A 0.4 mm glass capillary has to run from a gas chromatograph's oven into an ion source, inside a heated tube; 400 a year. Distances are from the source's axis. The source's cartridge has a radius of 11 mm and must not be touched. The tube passes a 6.5 mm hole in the source block, which ends at 22 mm, and must be joined vacuum-tight into a 6.1 mm hole in a thin stainless wall from 24 to 26 mm. Heated metal with a 6.1 mm bore surrounds it from there to 222 mm. A 6 mm compression union grips it from 222 to 230 mm.

The tube runs at up to 400 °C with vacuum inside. Beyond that wall it carries about 0.32 kg, centred some 110 mm out.

The union and the bores call for a 6 mm tube. Standard drawn tube, sawn to length, needs no further shaping. 304 stainless steel welds to the thin wall and withstands 400 °C.

It runs from 11.5 to 230 mm, so it is 218.5 mm long. That leaves 0.5 mm to the cartridge and fills the union's 8 mm.

The wall is 1.5 mm. The bore is still 3 mm, wide enough to thread the 0.4 mm capillary easily. The 0.32 kg bends the tube at the weld with about 340 N mm; on a section modulus of 20 mm³ that is 17 MPa. The thick wall also carries heat along the last 14.5 mm, where no heated sleeve surrounds the tube: it has 21 mm² of metal, against 9 mm² with a 0.5 mm wall.

CAD program (CadQuery, mm):

```python
"""Transfer tube, along z; the source's axis lies at z = 292, not at the origin."""

import cadquery as cq

SOURCE_X = 292
TRANSFER_X = (SOURCE_X + 11.5, 522)

result = (
    cq.Workplane("XY", origin=(0, 0, TRANSFER_X[0]))
    .circle(6 / 2)
    .circle(3 / 2)
    .extrude(TRANSFER_X[1] - TRANSFER_X[0])
)
```
